A control surface of a foam aircraft wing turns on a carbon tube. Small bearings, fixed in the wing, hold that tube. Design the bearing.

Datum: the tube's axis; forward is toward the wing.

- Tube: 3 mm diameter, turning ±20°.
- Wing: solid soft foam, starting 5.4 mm ahead of the axis. Near its rear face it reaches 5 mm below and 5 mm above the axis. The bearing goes in from below and is bonded.
- Control surface: a notch 4.2 mm wide along the axis, open forward, above and below, and ending 3.2 mm behind the axis.
- Load: up to 2.5 N in any direction square to the axis.
- Surroundings: dew and dust, no lubrication.
- Quantity: 800 a year.

Foam is the weak partner here, so the shape starts with the anchor. A stem 3 mm wide runs forward into a cross-bar 12 mm wide and 5.5 mm long. Pulled rearward, the bar bears on 9 x 5.6 = 50 mm² of foam, which is 0.05 MPa at 2.5 N even without glue. A downward load hangs on the glue.

The tab reaches from 4.8 mm below the axis to 0.8 mm above it. It stays inside the wing's underside and leaves foam over it.

The ring is 5.4 mm across and 3 mm wide. That leaves 0.5 mm behind it and 0.6 mm on each side in the notch. Its 3.3 mm bore gives the tube 0.3 mm of clearance, enough for a printed hole to turn freely. The two walls together have 6.3 mm², so a straight pull causes only 0.4 MPa. Bending governs: if one wall, 1.05 mm thick, took the whole load on an arm of 2 mm, it would see 5 N mm / 0.55 mm³ = 9 MPa. Printed PA12 bears about 45 MPa.

PA12 runs dry on carbon and doesn't rust. Printing makes ring and tab in one piece without a mould.

The model, in CadQuery:

```python
"""Hinge eye. Its tab is bonded into a pocket under the wing; x runs along the hinge."""

import cadquery as cq

EYE_D = 5.4
EYE_BORE = 3.3
EYE_W = 3
EYE_TAB = (12, 10.5, 16, 0.8, -4.8)


def eye_tab():
    """A T that lies ahead of the hinge."""
    width, rear, front, top, underside = EYE_TAB
    right = [(EYE_W / 2, 2), (EYE_W / 2, rear), (width / 2, rear), (width / 2, front)]
    left = [(-x, y) for x, y in reversed(right)]
    return (
        cq.Workplane("XY")
        .workplane(offset=underside)
        .polyline(right + left)
        .close()
        .extrude(top - underside)
    )


barrel = cq.Workplane("YZ").circle(EYE_D / 2).extrude(EYE_W / 2, both=True)
bore = cq.Workplane("YZ").circle(EYE_BORE / 2).extrude(EYE_W / 2, both=True)

result = eye_tab().union(barrel).cut(bore)
```
